At the rear of each curved hip guide on an exoskeleton, a bellows needs a fixed end to close against. The guide hangs from a beam 20 mm wide and 25 high, bent to a 164 mm radius, which runs on past this point; the fixed end can be slid along it from the front, as long as the guide and its stop pins are not yet mounted. The beam has an M6 thread, 9 mm deep, in the middle of its outer flank, 3° behind the bellows' end. From the beam's centre line, the bellows' frame reaches 36 mm inward, 19 outward, 19.5 up and 48.5 down; its corners are cut at 45° by 2 mm, and it is held by double-sided tape. The bellows pushes with a few newtons when it is squeezed. Nothing may stand out beyond the bellows' outline, as the wearer's arm swings past. One piece should suit left and right; 40 a year.

The beam passes right through, so I make a closed collar that slides along it and is held by one screw. With 0.3 to 0.5 mm of play under and inside the beam, the collar can't turn, and one M6 is enough.

It is printed in nylon: curved walls round an off-centre opening would be slow to mill, and the load is small. The collar spans 6° of the arc, about 17 mm, which steadies it on the beam. Below and inside the beam it is hollowed out to walls of about 3 mm. A thin plate, 0.8° or about 2 mm, closes the hollows at one end; on the left hip it faces the bellows and gives the tape a full face.

The screw is an M6 x 12 with a button head. Its washer sits in a 15 mm recess, 6 mm deep, on 3 mm of wall, so that the head stays inside the outline; a cap head would stand out by 1.6 mm. On the right its open end faces the bellows, whose frame is taped to the rims.

The collar's four outer edges that run along the arc have a 2 mm chamfer, to match the cut corners of the bellows' frame. Square edges would stand 1.4 mm out past them.

The part in CadQuery (millimetres):

```python
"""Bellows flange. It closes the rear bellows.

Drawn straight outboard, toward -y, with the front at -x and z up. The origin lies on the arc's axis;
the beam's centre line runs at radius 164 and z = 108.5.
"""

import cadquery as cq

BAND_R = (128, 183)
BAND_Z = (60, 128)
BAND_END = 44
RAIL_R = 164
BEAM_W = 20
BEAM_Z = (96, 121)
THREAD = {2.5: (0.45, 2.9), 3: (0.5, 3.4), 4: (0.7, 4.5), 5: (0.8, 5.5), 6: (1, 6.6), 8: (1.25, 9)}


def arc_band(radii, angles, zs):
    """A curved bar of the left hip arc."""
    return (
        cq.Workplane("XZ")
        .moveTo(sum(radii) / 2, sum(zs) / 2)
        .rect(radii[1] - radii[0], zs[1] - zs[0])
        .revolve(angles[1] - angles[0], (0, 0, 0), (0, 1, 0))
        .rotate((0, 0, 0), (0, 0, 1), angles[0] - 90)
    )


def hole(d, depth, radius):
    """A round cutter along the beam's middle height, outboard from the given radius."""
    return cq.Workplane("XZ", origin=(0, -radius, sum(BEAM_Z) / 2)).circle(d / 2).extrude(depth)


BEAM_R = (RAIL_R - BEAM_W / 2, RAIL_R + BEAM_W / 2)
FLANGE_AT, FLANGE_WALL = BAND_END + 3, 3


def beam_room(angles):
    return arc_band((BEAM_R[0] - 0.5, BEAM_R[1]), angles, (BEAM_Z[0] - 0.3, BEAM_Z[1]))


half = FLANGE_AT - BAND_END
flange = (
    arc_band(BAND_R, (-half, half), BAND_Z)
    .edges("%CIRCLE")
    .chamfer(2)  # like the corners of the bellows' frame
    .cut(beam_room((-half, half)))
    # the hollows stop 0.8 degrees short of one end, and so leave the plate that closes them
    .cut(arc_band((BAND_R[0] + 3, BAND_R[1] - 3), (0.8 - half, half), (BAND_Z[0] + 3, BEAM_Z[0] - 3)))
    .cut(arc_band((BAND_R[0] + 3, BEAM_R[0] - 3), (0.8 - half, half), (BAND_Z[0] + 3, BAND_Z[1] - 3)))
    .cut(hole(THREAD[6][1], FLANGE_WALL + 1, BEAM_R[1] - 1))
    .cut(hole(15, 10, BEAM_R[1] + FLANGE_WALL))
)

result = flange
```
